This is the right half of a 55 kg drone's fuselage, bonded to its mirror half on the centre plane. Datum: x aft from the nose, y right of centre, z up from the ground, in mm.

- Frames are bonded inside at x 182, 432, 720 and 1,170; the firewall ends at x 1,440. They take the point loads; the skin takes air load and shear.
- Wing root: NACA 4413, chord 446, leading edge at x 829, z 466, y 224.
- Leg seats at x 690 and 1,200, z 267; M5 at y 45, 18 fore and aft of each.
- Payload M5 at x 790 and 890, y 40.
- Lock pins at x 887 and 1,139, y 206; lifting eye at x 982, y 206.
- Hatch openings, x 106 to 752 and 1,015 to 1,310.
- 25 mm vents at x 520, 762 and 1,100. This side also has the air inlet, two stop switches, payload socket and tank drain.
- Hatch buttons: M4 at x 759, 1,008 and 1,317, y 70, 96 and 92.
- Antennas: 14 mm spigots on the centre plane at x 55 and 838; a disc antenna's lead at x 932, y 72.
- Static port at x 440; tank overflow hose at x 1,274; water drains at x 632 and 735 and in the rear leg seat.
- Rain, sun, petrol drips. 100 a year; no lay-up.

A shell 1.4 m long, 100 times a year and without lay-up, points to vacuum forming. ASA stands sun and takes paint. Petrol attacks it, so the paint must be a fuel-proof two-pack; inside, a tub under the tank and a tray under the fuel units catch the drips.

The wall is 2 mm, since frames carry the point loads. The half has about twice the area of its open side, so the sheet starts at about 4 mm. Parting on the centre plane lets the half leave its tool sideways. Back, belly and leg seats therefore slope 2° from the middle, and the wing stub shrinks toward the wing by more than 1° on each face. Its trailing edge is round and a 4 mm fillet fills the corner under it, because sheet will not form into a sharp corner. The fillet runs on round the stub's leading edge: if it began at x 850, the 25 mm of corner ahead of that would stay sharp. It stops just above the leading edge, where the corner has opened past 120° and the sheet rounds it unaided: 4 mm would fill only half a millimetre there. At the rear it ends at x 1,274, about 6 mm short of the trailing edge's tip: round that tip the corner is still drawn sharp, and the tool needs the same 4 mm there before it is made.

The hatch openings are routed at 45°, so a hatch settles into its place like a keystone. The edge stops 0.09 mm short of the centre plane to leave room for cement. All other holes are drilled in a jig, so both halves share one set of hole positions and this side only adds its own. The exceptions are the two antenna holes at x 55 and 838: they lie across the seam, so they are drilled once the halves are bonded.

The part in build123d (millimetres):

```python
"""Right fuselage shell."""

import math
from functools import cache
from build123d import *

BOND, PLAY = 0.1, 0.2  # the line of epoxy or sealant, and the play of a fitting in its hole
SEAM = 0.09  # each half shell stops this short of its parting
DRAFT_ANGLE = 2
DRAFT = math.tan(math.radians(DRAFT_ANGLE))
CLEAR = {3: 3.4, 4: 4.5, 5: 5.5, 6: 6.6}  # clearance holes by thread
POD_ROWS = [
    (0, 366, 4, 363, 360), (15, 399, 36, 364, 346), (60, 455, 79, 366, 316), (140, 508, 121, 372, 291),
    (260, 548, 157, 387, 277), (400, 558, 175, 406, 271), (560, 544, 180, 430, 270), (720, 530, 184, 457, 271),
    (850, 526, 200, 463, 272), (1050, 527, 198, 458, 273), (1250, 519, 163, 443, 281), (1440, 500, 118, 418, 325),
]
POD_BACK = (0.6, 0.5, 0.22)  # fullness across, fullness upward, lean at the chine
POD_BELLY = (0.62, 0.5, 0.3)
POD_START, POD_END = 6, 1440
POD_WALL = 2
HATCH_CORNER = 8
HATCH_SLANT = 45  # the edges are cut at this angle, so that a hatch seats like a keystone
FRONT_HATCH = [(104, 352), (122, 286), (170, 203), (240, 194), (480, 197), (752, 226)]  # x, and across the slant
REAR_HATCH = [(1015, 266), (1310, 252)]
HATCH_FROM = {"front": 325, "rear": 345}  # where the cut starts, along the slant
SILL_IN = 10
BUTTONS = [(759, 70, -1), (1008, 96, 1), (1317, 92, -1)]  # x, y, and the way to the hatch; each pivot stands 7 from the opening
BUTTON_PIVOT = 4
STUB_ANTENNAS = {"Nose": (55, 20, 7.5), "Back": (838, 0, 4)}  # x, the lean forward, and the height of the seat
STUB_SPIGOT = (14, 4)
DISC_AT = (900, 72)
DISC_LEAD = 32
EYE_AT = (982, 206)
EYE_SPACER = (12, 6.4, 3.5)
INLET_AT, INLET_D, STATIC_AT, STATIC_D = (40, 0.3), 16, (440, 0.82), 4
STOP_AT = {"lift": (112, 0.5), "engine": (148, 0.5)}
DRAIN_AT, PAYLOAD_SOCKET_AT, VENT_AT, TUB_DRAIN_AT = (632, 0.19), (562, 0.1), (1274, 0.3), (1058, 0.07)
LOUVRES_AT, LOUVRE_D = [(520, 0.32), (762, 0.32), (1100, 0.32)], 25  # the avionics bay's outlet, the fuel bay's inlet and outlet
BAY_DRAIN_AT, PAD_DRAIN_AT, BAY_DRAIN_D = (735, 0.035), (33.5, 12, 1.3), 5  # for water: behind the frame at x 720, and in both corners of the rear leg's pad
SKIN_GROMMET, PIN_GROMMET, DISC_HOLE = 10, 12, 10  # holes: the first drains water on this side, the second takes a lock pin's grommet, the third passes a lead's plug
HOSE_GROMMET = 12
FRAMES = [(182, 385), (432, 420), (720, 466.5), (1170, 446)]
RAIL_X = (790, 890)
RAIL_Y = 40
LEG_X = (690, 1200)
LEG_PAD_Z, LEG_PAD_Y, LEG_PAD_X, LEG_PAD_CORNER = 267, 68, 32, 5
LEG_BOLTS = (45, 18)
WING_X, ROOT_Y, WING_Z = 829, 224, 466
ROOT_CHORD = 446
STUB_FOIL = (0.04, 0.13, 2.6)
ROOT_GAP = 0.6
STUB_IN = (80, 806, 478, 3.5)  # the stub inside the pod: y, leading edge, chord, added half thickness
STUB_BLEND, STUB_BLEND_X = 4, (850, 1274)  # the fillet round the stub, and its run under it
STUB_BLEND_NOSE = [k / 100 for k in range(-9, 20, 2)]  # its run round the leading edge: square roots of the chord's share, negative on the upper face
LOCK_X = (58, 310)
LOCK_Y = 206.4


def between(rows, x, warp=float):
    """The row at x, on curves that pass through the given rows and never overshoot them."""
    at = [warp(r[0]) for r in rows]
    k = max(0, min(len(rows) - 2, sum(a <= warp(x) for a in at) - 1))
    h = at[k + 1] - at[k]
    t, out = (warp(x) - at[k]) / h, []
    for i in range(1, len(rows[0])):
        p, q, r = ((rows[j + 1][i] - rows[j][i]) / (at[j + 1] - at[j]) for j in (max(k - 1, 0), k, min(k + 1, len(rows) - 2)))
        a, b = (2 * u * v / (u + v) if u * v > 0 else 0 for u, v in ((p, q), (q, r)))
        out.append((1 + 2 * t) * (1 - t) ** 2 * rows[k][i] + t * (1 - t) ** 2 * h * a + t * t * (3 - 2 * t) * rows[k + 1][i] + t * t * (t - 1) * h * b)
    return out


def bezier(poles, t):
    return sum((p * w for p, w in zip(poles, ((1 - t) ** 3, 3 * t * (1 - t) ** 2, 3 * t * t * (1 - t), t ** 3))), Vector())


def spline(points):
    return Edge.make_spline(points, parameters=list(range(len(points))))


def lines(*points):
    return [Edge.make_line(a, b) for a, b in zip(points, points[1:])]


def inward(surface, x, t, depth, way, half=0):
    """The step, in the plane across x, that leads depth under a surface; half: room for a square-edged plate twice that thick."""
    normal = (surface(x + 0.05, t) - surface(x - 0.05, t)).cross(surface(x, t + 1e-4) - surface(x, t - 1e-4)).normalized() * -way
    across = Vector(0, normal.Y, normal.Z)
    return across.normalized() * ((depth + half * abs(normal.X)) / across.length)


def pod_curve(x, way, t):
    """A point of the fuselage's back (way 1) or belly (-1), from the middle (t 0) to the chine (1)."""
    top, wide, chine, belly = between(POD_ROWS, x, lambda v: math.sqrt(max(v, 0)))
    z, (across, up, lean) = (top, POD_BACK) if way > 0 else (belly, POD_BELLY)
    return bezier([Vector(x, 0, z), Vector(x, across * wide, z - way * across * wide * DRAFT),
                   Vector(x, wide - lean * up * abs(z - chine), chine + up * (z - chine)), Vector(x, wide, chine)], t)


def pod_points(x, depth=0, half=0):
    """The back's and the belly's points at x, depth under the skin."""
    stops = [k / 8 for k in range(9)]
    sides = [[pod_curve(x, way, t) for t in stops] for way in (1, -1)]
    if depth:
        steps = [[inward(lambda u, v: pod_curve(u, way, v), x, t, depth, way, half) for t in stops] for way in (1, -1)]
        a, b = steps[0][-1], steps[1][-1]
        turn = a.Y * b.Z - a.Z * b.Y
        corner = Vector(0, a.dot(a) * b.Z - b.dot(b) * a.Z, b.dot(b) * a.Y - a.dot(a) * b.Y) / turn
        for side, step in zip(sides, steps):
            step[0], step[-1] = Vector(0, 0, step[0].Z), corner
            side[:] = [p + s for p, s in zip(side, step)]
    return sides


@cache
def pod_body(depth=0, start=POD_START, end=POD_END, count=46):
    """The right half of the pod without its wing stub, through sections that crowd at both ends; one that falls close to a frame is moved onto it."""
    wires = []
    for k in range(count + 1):
        x = (start ** 0.5 + (end ** 0.5 - start ** 0.5) * (k / count - 0.14 * math.sin(2 * math.pi * k / count))) ** 2
        back, belly = pod_points(next((at for at, _ in FRAMES if abs(at - x) < 0.02 * at), x), depth)
        wires.append(Wire([spline(back), spline(belly[::-1]), *lines(belly[0], back[0])]))
    return Solid.make_loft(wires)


def foil_height(u, way, chord, foil, extra=0):
    """The upper (way 1) or lower (-1) face of a four-digit NACA section with a blunt trailing edge, at the share u of its chord."""
    camber, thick, edge = foil
    mean = camber * (u * (0.8 - u) / 0.16 if u < 0.4 else (0.2 + 0.8 * u - u * u) / 0.36)
    half = 5 * thick * (0.2969 * u ** 0.5 - 0.126 * u - 0.3516 * u ** 2 + 0.2843 * u ** 3 - 0.1036 * u ** 4)
    return chord * (mean + way * half) + way * (edge * u + extra * u ** 0.25)


def foil_point(chord, foil, way, root, depth=0, extra=0):
    """A point (x, z) depth under one face of a section; root is the square root of its share of the chord."""
    face = lambda s: Vector(s * s * chord, foil_height(s * s, way, chord, foil, extra))
    along = (face(root + 1e-4) - face(root - 1e-4)).normalized()
    return face(root) + Vector(along.Y, -along.X) * (way * depth)


def foil_points(chord, foil, way, depth=0, extra=0, end=None):
    """One face of a section as (x, z) from the nose back, depth under the skin."""
    last = math.sqrt(((end or chord) - depth) / chord)
    return [Vector(depth, 0), *(foil_point(chord, foil, way, last * k / 18, depth, extra) for k in range(1, 19))]


def across(x, y, z=0, cant=0):
    """The plane of a section across the span: x aft and y up, leaning inward by cant."""
    return Plane((x, y, z), (1, 0, 0), (0, -math.cos(math.radians(cant)), -math.sin(math.radians(cant))))


def stub_section(y):
    """Leading edge, chord and added thickness of the wing stub at y."""
    share = (ROOT_Y - y) / (ROOT_Y - STUB_IN[0])
    return WING_X + (STUB_IN[1] - WING_X) * share, ROOT_CHORD + (STUB_IN[2] - ROOT_CHORD) * share, STUB_IN[3] * share


def stub_wire(y, depth):
    """A section of the stub; its trailing edge is round"""
    nose, chord, extra = stub_section(y)
    plane, radius = across(nose, y, WING_Z), STUB_FOIL[2] + extra
    upper, lower = ([plane.from_local_coords(p) for p in foil_points(chord, STUB_FOIL, way, depth, extra, chord - radius + depth)] for way in (1, -1))
    apex = Vector(nose + chord - max(depth, 0.1), y, (upper[-1].Z + lower[-1].Z) / 2)
    return Wire([spline(upper), Edge.make_three_point_arc(upper[-1], apex, lower[-1]), spline(lower[::-1])])


@cache
def stub_body(depth=0):
    return Solid.make_loft([stub_wire(y, depth) for y in (STUB_IN[0] + depth, ROOT_Y - ROOT_GAP + 2 * depth)], True)


def leg_pad(x, depth=0):
    """The flat seat that a leg bolts to, with sloping sides."""
    wires = []
    for rise in (depth, 60):
        half, wide = LEG_PAD_X + 0.75 * rise - 1.25 * depth, LEG_PAD_Y + rise / 2 - 1.12 * depth
        corners = [(-half - 3, 0), (-half, wide), (half, wide), (half + 3, 0)]
        wires.append(Wire.make_polygon([(x + u, v, LEG_PAD_Z + rise + v * DRAFT) for u, v in corners]))
    pad = Solid.make_loft(wires, True)
    pad = pad.fillet(2 * LEG_PAD_CORNER - depth, pad.edges().filter_by(lambda e: e.center().Y > LEG_PAD_Y and e.bounding_box().size.Z > 20))
    return pad.fillet(LEG_PAD_CORNER - depth, pad.edges().filter_by(lambda e: e.center().Y > 1 and e.center().Z < LEG_PAD_Z + 8))


@cache
def blend_ball(x):
    """The ball that rolls in the corner under the stub at x: its centre, the angle at which it touches the flank, and its section's lean."""
    flank = [pod_curve(x, way, 1 - k / 400) for way in (1, -1) for k in range(90)]
    low, high = max(p.Y for p in flank if p.Z > WING_Z - 10), ROOT_Y
    for _ in range(16):
        nose, chord, extra = stub_section(y := (low + high) / 2)
        centre = Vector(x, y, WING_Z + foil_height((x - nose) / chord, -1, chord, STUB_FOIL, extra) - STUB_BLEND)
        reach = min((p - centre for p in flank), key=abs)
        low, high = (y, high) if abs(reach) < STUB_BLEND else (low, y)
    return centre, math.degrees(math.atan2(reach.Z, reach.Y)) % 360, 0


@cache
def nose_ball(root, depth):
    """The same for the ball that rolls round the stub's leading edge; its section leans with the stub's face."""
    low, high = pod_curve(WING_X, 1, 1).Y - 10, ROOT_Y
    for _ in range(12):
        nose, chord, extra = stub_section(y := (low + high) / 2)
        touch, centre = (across(nose, y, WING_Z).from_local_coords(foil_point(chord, STUB_FOIL, 1 if root < 0 else -1, abs(root), under, extra))
                         for under in (0, -STUB_BLEND))
        up = (touch - centre).normalized()
        reach = min((pod_curve(centre.X, way, 1 - k / 400) - centre for way in (1, -1) for k in range(90)), key=abs)
        rise = reach.dot(up)
        # measured in the section, which the flank crosses at a slant; inside the skin the ball stands a little closer, so that it still bites
        low, high = (y, high) if reach.dot(reach) < (STUB_BLEND - 0.1 * depth) * math.hypot(rise, reach.Y) else (low, y)
    return centre, math.degrees(math.atan2(rise, reach.Y)) % 360, math.degrees(math.atan2(up.X, up.Z))


def stub_blend(depth=0):
    """The fillet between the stub and the flank, round the leading edge and back under the lower face; it bites up to 0.3 into both."""
    wires, (start, end) = [], STUB_BLEND_X
    balls = [nose_ball(root, depth) for root in STUB_BLEND_NOSE]
    balls += [blend_ball(start + depth + (end - start - 2.6 * depth) * k / 24) for k in range(25)]
    for centre, angle, lean in balls:
        at = lambda turn, r: centre + Vector(0, r, 0).rotate(Axis.X, turn).rotate(Axis.Y, lean)
        radius, middle = STUB_BLEND + depth + 0.3, (90 + angle) / 2
        upper, lower, apex = at(90, radius), at(angle, radius), at(middle, radius / math.cos(math.radians(middle - 90)) + 3)
        wires.append(Wire([Edge.make_three_point_arc(upper, at(middle, radius), lower), *lines(lower, at(angle, radius + 6), apex, upper)]))
    return Solid.make_loft(wires)


@cache
def hull(depth=0):
    """The right half of the fuselage with its wing stub and leg pads; inside the skin it runs on past its open ends."""
    return pod_body(depth, POD_START - depth, POD_END + 4 * depth).fuse(stub_body(depth)).fuse(stub_blend(depth), *(leg_pad(x, depth) for x in LEG_X))


def deck_height(x, y):
    """Height of the fuselage's back or its wing stub, whichever is higher."""
    low, high = 0, 1
    for _ in range(40):
        t = (low + high) / 2
        low, high = (t, high) if pod_curve(x, 1, t).Y < y else (low, t)
    nose, chord, extra = stub_section(y)
    on_stub = y > STUB_IN[0] and nose < x < nose + chord
    return max(pod_curve(x, 1, t).Z, WING_Z + foil_height((x - nose) / chord, 1, chord, STUB_FOIL, extra) if on_stub else 0)


def tangent(height, x, y):
    """The place on a surface z = height(x, y), with z along its normal and x aft."""
    aft, out = Vector(1, 0, height(x + 0.5, y) - height(x - 0.5, y)), Vector(0, 1, height(x, y + 0.5) - height(x, y - 0.5))
    return Plane((x, y, height(x, y)), aft, aft.cross(out)).location


def on_deck(x, y):
    return tangent(lambda u, v: deck_height(u, abs(v)), x, y)


def on_belly(x, t):
    """The place on the right shell below the chine, with z outward and x aft."""
    point = pod_curve(x, -1, t)
    aft, up = pod_curve(x + 0.5, -1, t) - pod_curve(x - 0.5, -1, t), pod_curve(x, -1, t + 0.001) - pod_curve(x, -1, t - 0.001)
    return Pos(0, SEAM, 0) * Plane(point, aft, up.cross(aft)).location


def toward(point, way):
    return Plane(point, z_dir=way).location


def sided(part, side):
    return part if side > 0 else mirror(part, Plane.XZ)


def drill(holes):
    """Cuts holes (place, diameter, depth to either side of it) along each place's z, in the piece that is being built."""
    add([place * Rot(0, 0, 30) * Solid.make_cylinder(d / 2, 2 * deep, Plane.XY.offset(-deep)) for place, d, deep in holes], mode=Mode.SUBTRACT)


SLANT = Plane((0, 0, 0), (1, 0, 0), (0, math.sin(math.radians(HATCH_SLANT)), math.cos(math.radians(HATCH_SLANT))))


@cache
def hatch_outline(which, grow=0):
    """The right half of a hatch opening as seen along the slant (y is down the flank), running on past the middle."""
    with BuildSketch() as outline:
        with BuildLine():
            p = [(x, -v) for x, v in (FRONT_HATCH if which == "front" else REAR_HATCH)]
            if which == "front":
                ThreePointArc(*p[:3])
                Line(p[2], p[3])
                ThreePointArc(*p[3:])
            else:
                Line(*p)
            Polyline(p[-1], (p[-1][0], -440), (p[0][0], -440), p[0])
        make_face()
        fillet([v for v in outline.vertices() if v.Y > -300], SILL_IN + HATCH_CORNER)
        if grow:
            offset(amount=grow)
    return outline.sketch.face()


def hatch_prism(which, grow=0):
    return Solid.extrude(SLANT.offset(HATCH_FROM[which]).location * hatch_outline(which, grow), SLANT.z_dir * 220)


def leg_place(x):
    """x outward along a right leg's root, z up from its upper face, which is bedded in sealant."""
    return Pos(x, 0, LEG_PAD_Z - BOND) * Rot(DRAFT_ANGLE, 0, 0) * Rot(0, 0, 90)


def rail_bolt(x):
    """Where a payload bolt enters the right shell, with z down."""
    point = min((pod_curve(x, -1, k / 4000) for k in range(1000)), key=lambda p: abs(p.Y + SEAM - RAIL_Y))
    return Pos(x, RAIL_Y, round(point.Z, 1)) * Rot(180, 0, 0)


def pin_hole(x):
    """Square to the skin, and on a lock pin's axis at half the wall; its grommet keeps rain out and the pin from shaking loose."""
    normal = Plane(on_deck(WING_X + x, LOCK_Y)).z_dir * POD_WALL / 2
    return on_deck(WING_X + x + normal.X, LOCK_Y + normal.Y)


def stub_place(name):
    """The top of a stub antenna's seat."""
    x, lean, high = STUB_ANTENNAS[name]
    return Pos(x, 0, deck_height(x, 0)) * Rot(0, -lean, 0) * Pos(0, 0, high)


def stub_hole(name, play):
    return stub_place(name) * Pos(0, 0, -STUB_ANTENNAS[name][2]), STUB_SPIGOT[0] + play, 10


def button_place(x, y, way):
    """On the skin, with x toward the hatch."""
    return Pos(0, SEAM, 0) * on_deck(x, y) * Rot(0, 0, 90 - 90 * way)


def pad_drains():
    """In the fore and aft corners of the rear leg's pad, the lowest place behind the tub."""
    x, y, z = PAD_DRAIN_AT
    return [toward((LEG_X[1] + way * x, y, LEG_PAD_Z + z), (way, 0, -2)) for way in (-1, 1)]


def shell_holes(side):
    """A shell's drilled holes, as on the right side: place, diameter, depth to either side."""
    right_only = [(INLET_AT, INLET_D), *((at, 6.2) for at in STOP_AT.values()), (PAYLOAD_SOCKET_AT, 12.2), (TUB_DRAIN_AT, HOSE_GROMMET)]
    both = [(DRAIN_AT, SKIN_GROMMET), (VENT_AT, HOSE_GROMMET), (STATIC_AT, STATIC_D + PLAY), (BAY_DRAIN_AT, BAY_DRAIN_D), *((at, LOUVRE_D) for at in LOUVRES_AT)]
    return [
        *((on_belly(*at), d, 5) for at, d in both + (right_only if side > 0 else [])),
        *((place, BAY_DRAIN_D, 4) for place in pad_drains()),
        *((pin_hole(x), PIN_GROMMET, 5) for x in LOCK_X),
        (Pos(*EYE_AT, deck_height(*EYE_AT)), EYE_SPACER[0] + PLAY, 5),
        (on_deck(*DISC_AT) * Pos(DISC_LEAD, 0, 0), DISC_HOLE, 5),
        *((button_place(*row), CLEAR[BUTTON_PIVOT], 5) for row in BUTTONS),
        *(stub_hole(name, 0.5) for name in STUB_ANTENNAS),
        *((leg_place(x) * bolt * Rot(180, 0, 0), CLEAR[5], 5) for x in LEG_X for bolt in leg_bolts()[:2]),
        *((rail_bolt(x), CLEAR[5], 5) for x in RAIL_X),
    ]


@cache
def right_shell():
    with BuildPart() as shell:
        with Locations((0, SEAM, 0)):
            add(hull())
            add(hull(POD_WALL), mode=Mode.SUBTRACT)
        add([hatch_prism("front"), hatch_prism("rear")], mode=Mode.SUBTRACT)
    return shell.part


def leg_bolts():
    """A pair of legs is one bow across the belly: its two bolts on the right, then its two on the left."""
    return [half * Pos(LEG_BOLTS[0], way * LEG_BOLTS[1], 0) for half in (Rot(), Rot(0, 2 * DRAFT_ANGLE, 0) * Rot(0, 0, 180)) for way in (-1, 1)]


side = 1

with BuildPart() as shell:
    add(right_shell())
    drill(shell_holes(side))

result = sided(shell.part, side)
```
